Two bearings are needed in a hand-driven vice, and one part should serve both places. The first holds the end of a lead screw: a 20 mm journal, with a 30 mm shoulder 15.2 mm inside the outer face of a 15 mm plate. That plate has a 31 mm hole and two M6 threads on a 50 mm circle. The second holds a 20 mm handwheel shaft in a 4 mm sheet with a 33 mm hole and two 8.4 mm holes on the same circle; there the bearing is set in line with a gearbox before it is fixed. A hand on the wheel loads it with about 320 N. Turning is slow, with welding dust about. That makes 120 a year.

Slow turning by hand with dust about suits a plain bronze bush better than a ball bearing. Phosphor bronze runs on steel shafts with only a little grease. The bore is 20.06 mm and 21 long, so 320 N gives 320 / (20 x 21) = 0.8 MPa, which is very little.

The body is 30 mm across. It has 0.5 mm of room all round in the plate and 1.5 in the sheet. With its screws loose in their 6.6 mm holes it can shift 0.3 mm each way in the plate, where the threads are fixed, and the full 1.5 in the sheet, so the bush finds its line on the shaft and is then clamped by its flange. It reaches 15 mm in, flush with the plate's inner face, and leaves the screw's shoulder 0.2 mm of end play.

The flange is 64 mm across and 6 thick. It covers the wide holes in the sheet and takes two M6 screws. The bush is turned from bar, then drilled.

The part in CadQuery (millimetres):

```python
"""Flange bush. z from the face that it sits on."""

import cadquery as cq

CLEAR = {3: 3.4, 4: 4.5, 5: 5.5, 6: 6.6, 8: 9, 10: 11, 12: 13.5, 16: 17.5}
SCREW_END_D = 20

END_BUSH_PCD, END_BUSH_D = 50, 30

flange = cq.Workplane("XY").circle(64 / 2).extrude(6).edges("%CIRCLE").chamfer(0.5)
spigot = cq.Workplane("XY").circle(END_BUSH_D / 2).extrude(-15).faces("<Z").edges().chamfer(0.5)

bush = (
    flange.union(spigot)
    .faces(">Z").workplane()
    .hole(SCREW_END_D + 0.06)
    .edges(cq.selectors.RadiusNthSelector(0))
    .chamfer(0.5)
    .faces(">Z").workplane()
    .polarArray(END_BUSH_PCD / 2, 0, 360, 2)
    .hole(CLEAR[6])
)

result = bush
```
